- Job: the watertight underbody of a 1.3 m twin-hulled survey boat, 12 kg loaded. Five a year.
- Datum: X aft from the bow tips, Y from the centreline, Z up from the bottoms.
- Deck: closes the top. Its edge is 400 mm wide from X 900 to 1010 and about 382 mm at the stern, at Z 134 amidships and about Z 81 at both ends.
- Thruster feet, 56 × 32 mm: flat seats under the bottoms at X 1149, Y ±153, each with four M5 on 40 × 18 mm, through a 5 mm phenolic plate, 108 × 78 mm, bonded inside.
- Probe fin: hangs between the hulls at X 866 from two M5 at Y ±26. Its pod is 83 mm wide.
- Between the hulls at X 1066, with their holes above the loaded waterline: two M12 glands at Y ±46 and three 10 mm sockets at Y 0 and ±20.
- Echo sounder: 20 mm stem, facing down at X 698, Y 138.
- Stern drains: M12 at Y ±168, Z 54.
- Bows: filled with closed-cell foam back to X 425, once the deck is on.
- Loads: 45 N thrust per thruster; a 100 N knock on a thruster, 115 mm below the bottoms.
- Salt water, sun, rough landings.

Twelve kilograms must float with the glands' holes above water. Two flat bottoms, 98 mm wide over the after part, give a mean waterplane near 0.2 m², so the shell sinks 60 mm. I set the tunnel's roof at 76 mm.

Five a year suits sheet forming in a female tool, which gives a smooth outside. ASA stands the sun. Across the middle the section unrolls to about 766 mm over a 400 mm width, so 5 mm sheet thins to about 2.6 mm on average; I design for 2.5 mm. Without a plug both hulls miss that, the bows by most. At X 150 each bow is a trough 55 mm wide that unrolls to 205 mm, so sheet already held by core and rim thins there to about 1.3 mm. Amidships each hull is 126 mm wide and unrolls to about 300 mm, which leaves about 2.1 mm. So the tool has a plug that carries sheet down into both hulls over their whole length; even then the section at X 150 averages only 2.2 mm, and the foam has to back the skin in a rough landing. The tunnel's sides lean 5° and the topsides flare 9.5°, because the sheet shrinks onto the tool's tunnel core and must still come off.

The tunnel is 160 mm wide at the keels, which clears the pod. Bilges have a 10 mm radius, easing to 4.5 mm at the narrow tips. The flat bottom runs out to Y 169, just enough for the thruster feet. A 100 N knock 115 mm down puts 11.5 N m into a seat, half of it fore and half aft: some 56 MPa in the bare 2.5 mm bottom, more than ASA bears, but about 18 MPa in the phenolic plate, which therefore has to carry it. The keels rise over the first 320 mm, so the bows ride up a bank. The top edge is routed to the sheer and the holes are drilled in a jig. The phenolic plates and the bows' foam are pieces of their own, fitted after forming, and the plug is part of the tool; the model is the shell alone, at an even 2.5 mm.

CAD program (FreeCAD, mm):

```python
"""Lower shell. Both hulls and the tunnel between them."""

import math
import FreeCAD as App
import Part
from FreeCAD import Vector

BEAM = 400
DEPTH = 134
WALL = 2.5  # 5 mm sheet, formed with a plug; the bows come out thinner, and foam backs them
WIDEST_X, TIP_Y = 900, 96  # where the plan is widest; outer side of a bow tip
FLARE, TUNNEL_DRAFT = 9.5, 5
SHEER_FLAT, SHEER_FORE_R, SHEER_AFT_R, SHEER_FALL = (860, 1010), 10000, 600, 13.5
BOW_DROP, BOW_RUN = 16, 150  # the deck turns down to the tips
STEM_Z, FOREFOOT_RUN = 71, 320  # the keel rises to the tips
TUNNEL_Y, TOE_IN, ROOF_Z, ROOF_RUN, ROOF_R = 80, 10, 76, 330, 10  # the roof stays clear of the laden waterline
NOTCH_X = 133
BILGE_R, TIP_BILGE_R = 10, 4.5
STERN_STEPS = [(1186, 0), (1198, 5), (1236, 9), (1246, 28), (1287, 32)]
TRANSOM_RAKE, STERN_R, CORNER_R, CORNER_INSIDE_R = 12, 6, 4, 2
STATIONS = [-6, 8, 25, 45, 70, 100, 135, 175, 220, 270, 330, 400, 480, 570, 660, 750, 840, 900, 960, 1010, 1060, 1110, 1150, 1180, 1210, 1240, 1270, 1300, 1330]
GLUE = 0.15
CROWN = [(0, 0.4, 50), (150, 0.4, 58), (250, 5, 80), (345, 10, 102), (450, 10, 132), (650, 7, 138), (860, 5, 138), (1030, 5, 138), (1170, 12, 126), (1200, 12, 122), (1330, 12, 110)]
MARGIN = 20
THRUSTER_X = 1139
THRUSTER_Y = 153
RING_W = 24
RING_LIP = 2
FOOT_BOLT_PITCH = (40, 18)
DRAIN_Y = 168
DRAIN_Z = 54
DRAIN_D = 12
SOUNDER_X, SOUNDER_Y, SOUNDER_STEM_D = 698, 138, 20
FIN_X = 866
CLAMP_BOLT_Y = 26
GLAND_D, GLANDS_X, GLAND_Y, SOCKET_D, SOCKET_PITCH = 12, 1066, 46, 10, 20
CLEAR = {3: 3.4, 4: 4.5, 5: 5.5}
PANEL_PLAY = 0.2  # glands, sockets, drains and sounder in their holes
SIDES = (-1, 1)


def tan(degrees):
    return math.tan(math.radians(degrees))


def sin(degrees):
    return math.sin(math.radians(degrees))


def fade(x, run, power):
    """1 at x = 0, dying away to 0 at run."""
    return max(1 - x / run, 0) ** power


def fall(run, radius, angle):
    """The drop of a level line that rolls down through an angle and goes on straight."""
    rolled = min(max(run, 0), radius * sin(angle))
    return radius - math.sqrt(radius**2 - rolled**2) + max(run - rolled, 0) * tan(angle)


def fair(rows, column, x):
    """A column of a table at x, on a curve through its rows that never overshoots them."""
    rates = [(b[column] - a[column]) / (b[0] - a[0]) for a, b in zip(rows, rows[1:])]
    slopes = [rates[0], *(2 * p * q / (p + q) if p * q > 0 else 0 for p, q in zip(rates, rates[1:])), rates[-1]]
    k = min(max(sum(row[0] <= x for row in rows) - 1, 0), len(rows) - 2)
    step = rows[k + 1][0] - rows[k][0]
    t = (x - rows[k][0]) / step
    return (1 - t) ** 2 * ((1 + 2 * t) * rows[k][column] + t * step * slopes[k]) + t * t * ((3 - 2 * t) * rows[k + 1][column] + (t - 1) * step * slopes[k + 1])


def sheer_z(x):
    """Top of the deck at its edge."""
    return DEPTH - fall(SHEER_FLAT[0] - x, SHEER_FORE_R, 45) - fall(x - SHEER_FLAT[1], SHEER_AFT_R, SHEER_FALL) - BOW_DROP * fade(x, BOW_RUN, 3)


def keel_z(x):
    return STEM_Z * fade(x, FOREFOOT_RUN, 2.7)


def side_y(x, z):
    """Outside of the flared topsides."""
    ahead = max(WIDEST_X - x, 0)
    return BEAM / 2 - (BEAM / 2 - TIP_Y) * (ahead / WIDEST_X) ** 2 - (sheer_z(WIDEST_X - ahead) - z) * tan(FLARE)


def tunnel_y(x, z):
    return TUNNEL_Y + TOE_IN * fade(x, BOW_RUN, 2) - z * tan(TUNNEL_DRAFT)


def roof_z(x):
    """The tunnel's roof, which rises to meet the deck at the notch."""
    return ROOF_Z + (sheer_z(NOTCH_X) - WALL - ROOF_Z) * fade(x, ROOF_RUN, 3) / fade(NOTCH_X, ROOF_RUN, 3)


def transom_x(z):
    return STERN_STEPS[-1][0] + (z - STERN_STEPS[-1][1]) * tan(TRANSOM_RAKE)


def crown_z(x):
    return sheer_z(x) + fair(CROWN, 1, x)


def slope(line, x):
    return line(x + 0.5) - line(x - 0.5)


def under(line, x, depth):
    """Height of a line that runs parallel to another, a depth below it."""
    return line(x) - depth * math.hypot(1, slope(line, x))


def segment(a, b):
    return Part.LineSegment(a, b).toShape()


def bezier(*poles):
    curve = Part.BezierCurve()
    curve.setPoles(list(poles))
    return curve.toShape()


def arc(a, b, c, d):
    """The circular arc from a to d, with b and c as its Bezier handles."""
    return Part.Arc(a, (a + (b + c) * 3 + d) * 0.125, d).toShape()


def rounded(corners, radii, bend=bezier):
    """The closed outline through the corners, each rounded to its radius."""
    rounds = []
    for before, corner, after, r in zip(corners[-1:] + corners, corners, corners[1:] + corners[:1], radii):
        a, b = (before - corner).normalize(), (after - corner).normalize()
        turn = 180 - math.degrees(a.getAngle(b))
        leg, handle = r * tan(turn / 2), r * tan(turn / 4) * 4 / 3
        rounds.append((corner + a * leg, corner + a * (leg - handle), corner + b * (leg - handle), corner + b * leg))
    edges = []
    for points, following, r in zip(rounds, rounds[1:] + rounds[:1], radii):
        edges += ([bend(*points)] if r else []) + [segment(points[-1], following[0])]
    return Part.Wire(edges)


def hull_corners(x, inset):
    """Starboard corners (y, z) of the section at x, an inset within the skin: roof, keel, chine, and the side run on upward."""
    top = 320
    keel, roof = under(keel_z, x, -inset), under(roof_z, x, -inset)
    inner = lambda z: tunnel_y(x, z) + inset * math.hypot(1, tan(TUNNEL_DRAFT), slope(lambda s: tunnel_y(s, z), x))
    outer = lambda z: side_y(x, z) - inset * math.hypot(1, tan(FLARE), slope(lambda s: side_y(s, z), x))
    return [(inner(roof), roof), (inner(keel), keel), (outer(keel), keel), (outer(top + inset), top + inset)]


def hull_section(x, inset=0):
    half = hull_corners(x, inset)
    bilge = BILGE_R - (BILGE_R - TIP_BILGE_R) * fade(x, 2 * BOW_RUN, 2) - inset
    radii = [ROOF_R + inset, bilge, bilge, 0]
    return rounded([Vector(x, y, z) for y, z in half] + [Vector(x, -y, z) for y, z in half[::-1]], radii + radii[::-1])


def deck_section(x, depth=0):
    """All that lies under the deck at x: a flat margin, the side deck, a shoulder and the flat crown."""
    edge, crown, reach, floor = under(sheer_z, x, depth), under(crown_z, x, depth), BEAM / 2 + 40, -40 - depth
    flat, margin = fair(CROWN, 2, x), side_y(x, sheer_z(x)) - MARGIN
    shoulder = [(margin, edge), (margin + 0.7 * (flat - margin), edge + 0.35 * (crown - edge)), (flat + 0.2 * (margin - flat), crown), (flat, crown)]
    top = segment(Vector(x, -flat, crown), Vector(x, flat, crown))
    bottom = segment(Vector(x, -reach, floor), Vector(x, reach, floor))
    starboard, port = [
        [
            bezier(*(Vector(x, side * y, z) for y, z in shoulder)),
            segment(Vector(x, side * margin, edge), Vector(x, side * reach, edge)),
            segment(Vector(x, side * reach, edge), Vector(x, side * reach, floor)),
        ]
        for side in (1, -1)
    ]
    return Part.Wire([top] + starboard + [bottom] + port[::-1])


def loft(sections):
    return Part.makeLoft(sections, True, False, False, 8)


def hull_body(inset=0):
    """The solid within the hull's skin, or an inset inside it, open upward."""
    # side view: stem, stepped stern and raked transom
    high = 180 + 2 * inset
    (foot_x, foot_z), (step_x, step_z) = STERN_STEPS[:2]
    below_x, below_z = foot_x - (step_x - foot_x) * 4, foot_z - (step_z - foot_z) * 4
    outline = [(0, STEM_Z), (STEM_Z - below_z, below_z), (below_x, below_z), *STERN_STEPS[1:], (transom_x(high), high), (0, high)]
    radii = [STERN_R if 0 < z < ROOF_Z else 0 for x, z in outline]
    profile = Part.Face(rounded([Vector(x, -BEAM, z) for x, z in outline], radii, arc))
    if inset:
        profile = profile.makeOffset2D(-inset)
    body = profile.extrude(Vector(0, 2 * BEAM, 0))
    body = body.common(loft([hull_section(x, inset) for x in STATIONS]))

    # the edges where the side view cuts the lofted skin
    corners = []
    for edge in body.Edges:
        skins = [f for f in body.ancestorsOfType(edge, Part.Face) if isinstance(f.Surface, Part.BSplineSurface)]
        if len(skins) == 1 and edge.CenterOfMass.z < DEPTH:
            corners.append(edge)
    return body.makeFillet(CORNER_INSIDE_R if inset else CORNER_R, corners)


def under_deck(depth=0):
    """The solid under the deck's top face, or a depth below it."""
    return loft([deck_section(x, depth) for x in STATIONS])


DOWN = Vector(0, 0, -1)
ASTERN = Vector(1, 0, -tan(TRANSOM_RAKE)).normalize()  # square to the transom
FOOT_Z = RING_W / 2 - RING_LIP
FOOT_BOLTS = [(a * FOOT_BOLT_PITCH[0] / 2, b * FOOT_BOLT_PITCH[1] / 2) for a in SIDES for b in SIDES]
FEET = [Vector(THRUSTER_X + FOOT_Z, side * THRUSTER_Y, 0) for side in SIDES]
STRUT_BOLTS = [foot + Vector(x, y, 0) for foot in FEET for x, y in FOOT_BOLTS]
CLAMP_BOLTS = [Vector(FIN_X, side * CLAMP_BOLT_Y, ROOF_Z) for side in SIDES]
GLANDS = [Vector(GLANDS_X, side * GLAND_Y, ROOF_Z) for side in SIDES]
PROBE_SOCKETS = [Vector(GLANDS_X, k * SOCKET_PITCH, ROOF_Z) for k in (-1, 0, 1)]
DRAINS = [Vector(transom_x(DRAIN_Z), side * DRAIN_Y, DRAIN_Z) for side in SIDES]
SOUNDER = Vector(SOUNDER_X, SOUNDER_Y, 0)
SHELL_HOLES = [
    (CLEAR[5], STRUT_BOLTS + CLAMP_BOLTS, DOWN),
    (SOCKET_D + PANEL_PLAY, PROBE_SOCKETS, DOWN),
    (GLAND_D + PANEL_PLAY, GLANDS, DOWN),
    (DRAIN_D + PANEL_PLAY, DRAINS, ASTERN),
    (SOUNDER_STEM_D + PANEL_PLAY, [SOUNDER], DOWN),
]


def through_wall(shape, holes):
    for d, places, direction in holes:
        for place in places:
            shape = shape.cut(Part.makeCylinder(d / 2, 4 * WALL, place - direction * (2 * WALL), direction))
    return shape


shell = hull_body()
shell = shell.common(under_deck(WALL + GLUE))
shell = shell.cut(hull_body(WALL))
shell = through_wall(shell, SHELL_HOLES)

result = shell
Part.show(result)
```
